- Job: the fixed internal gear of a planetary joint drive, which also carries the output's rear bearing. Heights run from its front face.
- Planets: three, 37 teeth, module 0.4, 20°, shift +0.54, tips 15.92 mm, centres on 10.2 mm radius, from 1.25 to 8.75 mm. The ratio needs 84 teeth here. Backlash 0.03 mm.
- Housing: 46 H7 pilot, 2 mm deep, then a 50 mm bore. Eight M2.5 screws on a 41 mm circle enter by 2.6 mm. Two 2 mm dowels on that circle, 11.25° and 191.25° counter-clockwise from a screw as seen from the rear, stand 3 mm out.
- Front bearing, 37 mm outside, projects 1 mm past the front face plane and must be held forward.
- Rear bearing, 37 x 4 mm, from 9 to 13 mm, bonded.
- Rotor spokes pass at 14.5 mm.
- Loads: 21.7 N m at stall, 413 N on the rear bearing. Greased.
- Quantity: 1,000 a year.

At stall each planet pushes on this gear's teeth with about 460 N, 400 N of it tangential, so it is steel: 42CrMo4, bought quenched and tempered, which needs no hardening after the teeth are cut.

Pilot, bore and bearing seat are turned in one chucking, then the teeth are broached. The broach needs a clear way through: tooth roots lie at 36.5 mm, the front recess is 37.1 mm and the rear seat 37.02 mm. The front ends of the teeth, 1 mm deep in the recess, hold the front bearing.

A 40 mm sleeve leaves 1.7 mm over the tooth roots and 1.5 mm round the rear bearing. The flange is 5 mm thick, so the screw holes, 4.4 mm deep with their points, end inside it. A 0.9 mm vent from each lets out air and the coating bath. The dowels take the torque, 530 N each. Their holes are reamed 0.02 mm over size, so the gear slides on.

CAD program (build123d, mm):

```python
"""Ring gear."""

import math
from build123d import *

BACK_AT = 19.5  # rear face of the ring gear; this level and the next two run from the output flange's face, the solid from its own front face
RING_AT = 6.5
GEARS_AT = 7.5
EDGE, LEAD = 0.2, 0.3  # broken edges, lead-in chamfers
M2_5 = dict(d=2.5, pitch=0.45, head=4.5, high=2.5, key=2, clear=2.7, bore=4.8)
DRILL_POINT = 140
BIG_OD = 37
BIG_B = 4
RETAINED_PLAY = 0.02
REAR_BIG_SEAT = BIG_OD + RETAINED_PLAY
SUN_TEETH = 12
PIN_R = 10.2
PLANET_TEETH, RING_TEETH, MODULE, PRESSURE_ANGLE = 37, 84, 0.4, 20
SUN_SHIFT = 0.6
THINNING = 0.015
ROOT_PLAY = 0.1
ALPHA = math.radians(PRESSURE_ANGLE)


def involute(angle):
    return math.tan(angle) - angle


def mesh_shift(teeth):
    """The shift that sets a pair PIN_R apart; teeth is their sum, or their difference inside a ring."""
    return (involute(math.acos(MODULE * teeth / 2 * math.cos(ALPHA) / PIN_R)) - involute(ALPHA)) * teeth / 2 / math.tan(ALPHA)


PLANET_SHIFT = mesh_shift(SUN_TEETH + PLANET_TEETH) - SUN_SHIFT
RING_SHIFT = mesh_shift(RING_TEETH - PLANET_TEETH) + PLANET_SHIFT
SUN_ROOT_D = MODULE * (SUN_TEETH - 2.5 + 2 * SUN_SHIFT)
PLANET_ROOT_D = MODULE * (PLANET_TEETH - 2.5 + 2 * PLANET_SHIFT)
PLANET_TIP_D = 2 * (PIN_R - ROOT_PLAY) - SUN_ROOT_D
RING_TIP_D, RING_ROOT_D = 2 * (PIN_R + ROOT_PLAY) + PLANET_ROOT_D, 2 * (PIN_R + ROOT_PLAY) + PLANET_TIP_D
HOLES = 8
RING_SCREW_PCD = 41
RING_FLANGE_D, RING_FLANGE_T, SLEEVE_D, SLEEVE_FOOT_R = 46, 5, 40, 0.4
PILOT_PLAY, RING_RECESS_D = 0.03, 37.1  # the pilot is turned to H7/g6; the recess clears the front bearing
RING_TAP, RING_DRILL = 3.3, 4  # the screw holes end inside the flange
VENT_D = 0.9  # lets the bath and the air out of each, at the sleeve's foot
RING_L = BACK_AT - RING_AT
DOWELS = 2
DOWEL_D = 2
DOWEL_ANGLE = 11.25
DOWEL_REAM, DOWEL_DRILL = 3.2, 3.8
PIN_SLIP = 0.02
REAM_STOCK = 0.2
DOWEL_PILOT_D = DOWEL_D - REAM_STOCK


def polar(r, angle):
    return r * math.cos(math.radians(angle)), r * math.sin(math.radians(angle))


def broken(corners):
    """The points of a closed section (r, z); a third number chamfers that corner."""
    points = []
    for before, here, after in zip(corners[-1:] + corners, corners, corners[1:] + corners[:1]):
        if len(here) == 2:
            points.append(here)
            continue
        for other in (before, after):
            share = here[2] / math.dist(here[:2], other[:2])
            points.append(tuple(here[k] + (other[k] - here[k]) * share for k in (0, 1)))
    return points


def section(corners):
    with BuildSketch(Plane.XZ) as half:
        with BuildLine():
            Polyline(broken(corners), close=True)
        make_face()
    return half.sketch


def drilled(thread, tap, drill):
    """A blind tapped hole from z = 0 upward: thread, core hole and the drill's point."""
    major, core = thread["d"] / 2, (thread["d"] - thread["pitch"]) / 2
    point = core / math.tan(math.radians(DRILL_POINT / 2))
    with BuildPart(mode=Mode.PRIVATE) as hole:
        revolve(section([(0, 0), (major, 0), (major, tap), (core, tap), (core, drill), (0, drill + point)]), Axis.Z)
    return hole.part


def reamed(d, pilot_d, ream, drill, lead):
    """A blind pin hole from z = 0 upward: lead-in, reamed seat and flat-bottomed pilot hole."""
    with BuildPart(mode=Mode.PRIVATE) as hole:
        revolve(section([(0, 0), (d / 2 + lead, 0), (d / 2, lead), (d / 2, ream), (pilot_d / 2, ream), (pilot_d / 2, drill), (0, drill)]), Axis.Z)
    return hole.part


def half_tooth(teeth, shift, thinning, r):
    """Half the angle of an involute tooth at radius r; below the base circle the flank is radial."""
    pitch_r, thick = MODULE * teeth / 2, MODULE * (math.pi / 2 + 2 * shift * math.tan(ALPHA)) - thinning
    return math.degrees(thick / 2 / pitch_r + involute(ALPHA) - involute(math.acos(min(pitch_r * math.cos(ALPHA) / r, 1))))


def toothed(teeth, shift, thinning, root_d, tip_d, first=0):
    """A spur gear's outline, with a tooth at the angle first."""
    root, tip = root_d / 2, tip_d / 2
    foot = max(root, MODULE * teeth / 2 * math.cos(ALPHA))
    flank = [(r, half_tooth(teeth, shift, thinning, r)) for r in (foot, 0.6 * foot + 0.4 * tip, tip)]
    with BuildLine(mode=Mode.PRIVATE) as tooth:
        for side in (-1, 1):
            ThreePointArc(*(polar(r, side * half) for r, half in flank))
            if foot > root:
                Line(polar(root, side * flank[0][1]), polar(foot, side * flank[0][1]))
        ThreePointArc(*(polar(tip, side * flank[2][1]) for side in (-1, 0, 1)))
        ThreePointArc(*(polar(root, a) for a in (flank[0][1], 180 / teeth, 360 / teeth - flank[0][1])))
    return Face(Wire([edge.rotate(Axis.Z, first + k * 360 / teeth) for k in range(teeth) for edge in tooth.edges()]))


UP = (Align.CENTER, Align.CENTER, Align.MIN)
RING_TEETH_Z, RING_SEAT_Z = GEARS_AT - RING_AT, RING_L - BIG_B
PILOT_D = RING_FLANGE_D - PILOT_PLAY

with BuildPart() as ring:
    revolve(section([
        (RING_RECESS_D / 2, 0), (PILOT_D / 2, 0, LEAD), (PILOT_D / 2, RING_FLANGE_T, EDGE), (SLEEVE_D / 2, RING_FLANGE_T),
        (SLEEVE_D / 2, RING_L, LEAD), (REAR_BIG_SEAT / 2, RING_L, LEAD), (REAR_BIG_SEAT / 2, RING_SEAT_Z), (RING_TIP_D / 2, RING_SEAT_Z, LEAD),
        (RING_TIP_D / 2, RING_TEETH_Z, LEAD), (RING_RECESS_D / 2, RING_TEETH_Z)]), Axis.Z)
    rims = ring.edges().filter_by(GeomType.CIRCLE).filter_by_position(Axis.Z, RING_FLANGE_T, RING_FLANGE_T)
    fillet(rims.sort_by(SortBy.RADIUS)[0], SLEEVE_FOOT_R)
    gaps = toothed(RING_TEETH, RING_SHIFT, -THINNING, RING_TIP_D - ROOT_PLAY, RING_ROOT_D, 180 / RING_TEETH)
    extrude(gaps, RING_SEAT_Z, dir=(0, 0, 1), mode=Mode.SUBTRACT)
    tapped, seat = drilled(M2_5, RING_TAP, RING_DRILL), reamed(DOWEL_D + PIN_SLIP, DOWEL_PILOT_D, DOWEL_REAM, DOWEL_DRILL, EDGE)
    with PolarLocations(RING_SCREW_PCD / 2, HOLES):
        add(tapped, mode=Mode.SUBTRACT)
        Cylinder(VENT_D / 2, RING_FLANGE_T + SLEEVE_FOOT_R, align=UP, mode=Mode.SUBTRACT)
    with PolarLocations(RING_SCREW_PCD / 2, DOWELS, DOWEL_ANGLE):
        add(seat, mode=Mode.SUBTRACT)

result = ring.part
```
